An alternator stands on a mower's deck behind the engine. Its fan, terminals and leads need covering against fingers and brush, while some 0.6 kW of heat gets out. This part is the left side and the top; a separate flat wall closes the right.

Measure from the deck's top, the machine's middle line and the front pair of bolt holes.

- Deck: M6 bolts come up from below, 115 mm either side of the middle, at 0 and 72 mm rearward.
- Alternator: axis 31 mm rearward, 110 mm across, ears to 83 mm either side, terminals to 134 high. It slides 12 mm each way.
- Right wall: outer face 100 mm from the middle, top edge 214.5 high, joined to this part for good.
- Engine cowl 25 mm ahead, from 150 mm up, so the alternator slides beneath it; control box 118 mm behind, with a frame tube under it 110 mm behind.
- Throttle lever on the left side, 164 high: two M5 screws at 1 and 49 mm rearward.

400 a year.

Heat and access shape this cover. It is a sheet bridge with a wire screen over each open end, which lets air through and gives the sliding alternator room.

I cut it from 1.5 mm DC01 by laser and fold it three times: a 28 mm foot, the left wall, the roof and a 24 mm lap. The lap hangs outside the right wall and overlaps it by about 19 mm, enough for a row of spot welds.

The roof is 219 mm above the deck, which leaves over 80 mm above the terminals for the leads to bend. Fore and aft the cover is 111 mm long and stays 6 mm off the engine's cowl.

Fourteen upright slots of 48 × 5 mm open about 33 cm² in the left wall beside the alternator. They keep fingers out; bare ends would not: each is about 197 × 217 mm, and the alternator slides up to 17 mm out in front. So each end takes a screwed-on screen of 1 mm wire mesh with 5 mm openings, which leaves some 69% free for cooling. The screens are separate parts. I ask their designer to bow them out to 40 mm ahead of the front bolt holes, below the cowl, and to 102 mm behind them, with notches for the leads and the belt's tensioning bolt. The mower must not run without them.

Each screen has four ears with M5 clinch nuts, which lie inside the walls. Four 5.5 mm holes in the left wall, 7 mm from its front and rear edges and 14 and 185 mm up, take the screws; I ask the right wall's designer for the same four. The front screen goes in first, since it reaches under the cowl. The cover then comes down 15 mm behind its place and slides forward over the ears.

The foot's two 8.7 mm holes take clinch nuts for the deck bolts, and two of 6.4 mm take the throttle's.

The model, in FreeCAD:

```python
"""Alternator cover. x points to the rear, with the front bolt holes at 165; -y is the left side, and z = 0 is the deck's top.

Only DECK_TOP and THROTTLE_Z are heights above the ground."""

import FreeCAD as App
import Part
from FreeCAD import Vector

SHEET_T = 1.5
CLINCH_HOLE = {5: 6.4, 6: 8.7}
DECK_TOP = 251
GUARD_Y = 100
GUARD_FOOT = 28
GUARD_BOLT_Y = 115
COVER_BOLT_XS = (165, 237)
COVER_FRONT, COVER_REAR, COVER_H, COVER_LAP = 146, 257, 219, 24
THROTTLE_X = 190
THROTTLE_Z = 415
THROTTLE_BOLTS = (-24, 24)
SCREEN_SCREWS, SCREEN_HOLE = [(x, z) for x in (153, 250) for z in (14, 185)], 5.5  # M5, for the wire screens that close both ends


def bent(thickness, *points, inside=None):
    """The section of a strip whose middle runs through the points; inside: its bends' radius, if not its thickness."""
    radius = (inside or thickness) + thickness / 2
    points = [Vector(0, y, z) for y, z in points]
    runs = [(b - a).normalize() for a, b in zip(points, points[1:])]
    normals = [Vector(0, -d.z, d.y) for d in runs]
    sides = []
    for offset in (-thickness / 2, thickness / 2):
        side = []
        start = points[0] + normals[0] * offset
        for i, corner in enumerate(points[1:-1]):
            # All bends are right angles
            center = corner + (runs[i + 1] - runs[i]) * radius
            arc_start = corner - runs[i] * radius + normals[i] * offset
            arc_end = corner + runs[i + 1] * radius + normals[i + 1] * offset
            arc_mid = center + (runs[i] - runs[i + 1]).normalize() * (arc_start - center).Length
            side.append(Part.LineSegment(start, arc_start).toShape())
            side.append(Part.Arc(arc_start, arc_mid, arc_end).toShape())
            start = arc_end
        side.append(Part.LineSegment(start, points[-1] + normals[-1] * offset).toShape())
        sides.append(side)
    first_end, last_end = [
        Part.LineSegment(point - normal * (thickness / 2), point + normal * (thickness / 2)).toShape()
        for point, normal in ((points[0], normals[0]), (points[-1], normals[-1]))
    ]
    return Part.Face(Part.Wire(sides[0] + [last_end] + sides[1][::-1] + [first_end]))


def slot(x, z, length, width):
    """An upright slot through both sides of the cover."""
    r = width / 2
    h = length / 2 - r
    y = -GUARD_Y
    a, b = Vector(x + r, y, z - h), Vector(x + r, y, z + h)
    c, d = Vector(x - r, y, z + h), Vector(x - r, y, z - h)
    wire = Part.Wire([
        Part.LineSegment(a, b).toShape(),
        Part.Arc(b, Vector(x, y, z + h + r), c).toShape(),
        Part.LineSegment(c, d).toShape(),
        Part.Arc(d, Vector(x, y, z - h - r), a).toShape(),
    ])
    return Part.Face(wire).extrude(Vector(0, 2 * GUARD_Y, 0))


def cover_side(side, *points):
    """A section of the alternator cover that starts at its foot on this side, with that side's vents, screen screw holes and clinch nut holes."""
    t = SHEET_T / 2
    section = bent(SHEET_T, (side * (GUARD_Y + GUARD_FOOT), t), (side * (GUARD_Y - t), t), *points)
    section.translate(Vector(COVER_FRONT, 0, 0))
    cover = section.extrude(Vector(COVER_REAR - COVER_FRONT, 0, 0))
    holes = [slot((COVER_FRONT + COVER_REAR) / 2 + 13 * i, 82 + dz, 48, 5) for i in range(-3, 4) for dz in (-31, 31)]
    holes += [Part.makeCylinder(SCREEN_HOLE / 2, 2 * GUARD_Y, Vector(x, -GUARD_Y, z), Vector(0, 1, 0)) for x, z in SCREEN_SCREWS]
    holes += [Part.makeCylinder(CLINCH_HOLE[6] / 2, SHEET_T, Vector(x, side * GUARD_BOLT_Y, 0)) for x in COVER_BOLT_XS]
    return cover.cut(holes)


t = SHEET_T / 2
cover = cover_side(-1, (t - GUARD_Y, COVER_H - t), (GUARD_Y + t, COVER_H - t), (GUARD_Y + t, COVER_H - COVER_LAP))
cover = cover.cut([
    Part.makeCylinder(CLINCH_HOLE[5] / 2, SHEET_T, Vector(THROTTLE_X + u, -GUARD_Y, THROTTLE_Z - DECK_TOP), Vector(0, 1, 0))
    for u in THROTTLE_BOLTS
])

result = cover
Part.show(result)
```
